An electric aircraft motor sits inside a thin round cowl. One part must carry the cowl's front end and the motor's controller.

Datum: the motor's front face and axis.

- Motor: six M4 screws evenly spaced on a 171 mm circle, two of them level with the axis; the face is 180 mm across. Air vents inside a 137 mm circle must stay open.
- Cowl: inside radius 219 mm. Its four screw holes, for 2.9 mm tapping screws, are at 45° to the vertical, 8.5 mm behind the datum. With its scoop it weighs 1.1 kg, centred about 225 mm behind.
- Controller: 120 x 64 x 40 mm, 0.45 kg, behind the datum plane and centred 134 mm below the axis. Its base faces forward, with two M4 threads, at opposite corners of 96 x 40 mm: upper left and lower right, seen from ahead. Cooling channels 84 mm wide run up and down in the base, and their air must leave forward.
- A thin plate, cut to suit, will be bonded on to close the rest of the cowl's front.
- Landing: 3 g. Annual need: 12.

Everything mounts on or near one plane, so a flat blank with folded ends does the job. It is 2 mm 5052 sheet, which folds at a 2 mm radius without cracking and needs no tool of its own.

A ring, 196 mm outside and 150 mm inside, sits under the motor's six screws and leaves the vents open. Four arms taper out to tabs 20 mm wide, folded back against the cowl, with 2.3 mm pilots for the tapping screws. At 3 g the cowl's overhang puts about 11 N on each tab. Over 121 mm that bends the arm to about 55 MPa where it leaves the ring, 37 mm wide, well below yield.

Below, the ring grows into a pad 126 mm wide for the controller. An 84 x 18 mm window across its middle lets the air from the cooling channels out forward. The pad's edges and the ring give the closing plate a flat face to bond to.

CAD program (FreeCAD, mm):

```python
"""Cowl spider."""

import math

import FreeCAD as App
import Part
from FreeCAD import Vector

UNIT_HOLE_INSET = 12
FIN_WALL = 18
NACELLE_R = 219
FIN_WINDOW_H = 18
SPIDER_T = 2
TAB_W = 20
TAB_L = 16
TAB_SCREW = 10.5
TAB_PILOT = 2.3
COWL_TABS = (45, 135, 225, 315)
STATOR_D = 160
FIN_D = 180
SHIELD_CIRCLE = 171
CONTROLLER = (120, 64, 40)
CONTROLLER_Y = -134


def sin(a):
    return math.sin(math.radians(a))


def cos(a):
    return math.cos(math.radians(a))


def circle_of(d, count, start=0):
    return [(d / 2 * cos(start + 360 * i / count), d / 2 * sin(start + 360 * i / count)) for i in range(count)]


def unit_holes(size):
    return [(way * (size[0] / 2 - UNIT_HOLE_INSET), way * (size[1] / 2 - UNIT_HOLE_INSET)) for way in (-1, 1)]


def rounded_plate(y, length, width, radius):
    plate = Part.makeBox(length, width, SPIDER_T, Vector(-length / 2, y - width / 2, 0))
    return plate.makeFillet(radius, [e for e in plate.Edges if e.BoundBox.ZLength > SPIDER_T / 2])


def flange(radius, thickness, length):
    """Section of a flange bent down: the bend starts at the origin, on the sheet's underside."""
    outer = radius + thickness
    end = thickness - length

    def bend(r):
        return Part.Arc(Vector(0, 0, r - radius), Vector(r * sin(45), 0, r * cos(45) - radius), Vector(r, 0, -radius)).toShape()

    return Part.Face(Part.Wire([
        bend(radius),
        Part.makeLine(Vector(radius, 0, -radius), Vector(radius, 0, end)),
        Part.makeLine(Vector(radius, 0, end), Vector(outer, 0, end)),
        Part.makeLine(Vector(outer, 0, end), Vector(outer, 0, -radius)),
        bend(outer),
        Part.makeLine(Vector(0, 0, thickness), Vector(0, 0, 0)),
    ]))


TAB_FACE = math.sqrt(NACELLE_R ** 2 - (TAB_W / 2) ** 2) - 0.02
TAB_BEND = TAB_FACE - 2 * SPIDER_T


def controller_pad():
    """Where the cowl's spider carries the controller; it reaches in to the spider's ring."""
    return rounded_plate(CONTROLLER_Y + 25, CONTROLLER[0] + 6, CONTROLLER[1] + 56, 8)


SPIDER_RING = FIN_D / 2 + 8


def spider_blank():
    root = 26
    points = [(0, -root), (TAB_BEND - 8, -TAB_W / 2), (TAB_BEND, -TAB_W / 2), (TAB_BEND, TAB_W / 2), (TAB_BEND - 8, TAB_W / 2), (0, root), (0, -root)]
    arm = Part.Face(Part.makePolygon([Vector(x, y, 0) for x, y in points])).extrude(Vector(0, 0, SPIDER_T))
    arms = [arm.rotated(Vector(0, 0, 0), Vector(0, 0, 1), a) for a in COWL_TABS]
    blank = Part.makeCylinder(SPIDER_RING, SPIDER_T).multiFuse(arms + [controller_pad()]).removeSplitter()

    # the way out of the controller's fins
    cuts = [rounded_plate(CONTROLLER_Y, CONTROLLER[0] - 2 * FIN_WALL, FIN_WINDOW_H, 4)]
    for x, y in [(-x, y + CONTROLLER_Y) for x, y in unit_holes(CONTROLLER)] + circle_of(SHIELD_CIRCLE, 6):
        cuts.append(Part.makeCylinder(2.25, SPIDER_T, Vector(x, y, 0)))
    cuts.append(Part.makeCylinder(STATOR_D / 2 - 5, SPIDER_T))
    return blank.cut(cuts)


def make_spider():
    """The spider has four tabs"""
    tab = flange(SPIDER_T, SPIDER_T, TAB_L).extrude(Vector(0, TAB_W, 0))
    tab.translate(Vector(TAB_BEND, -TAB_W / 2, 0))
    pilot = Part.makeCylinder(TAB_PILOT / 2, 6, Vector(TAB_FACE - 3, 0, SPIDER_T - TAB_SCREW), Vector(1, 0, 0))
    tab = tab.cut(pilot)
    tabs = [tab.rotated(Vector(0, 0, 0), Vector(0, 0, 1), a) for a in COWL_TABS]
    return spider_blank().multiFuse(tabs).removeSplitter()


result = make_spider()
Part.show(result)
```
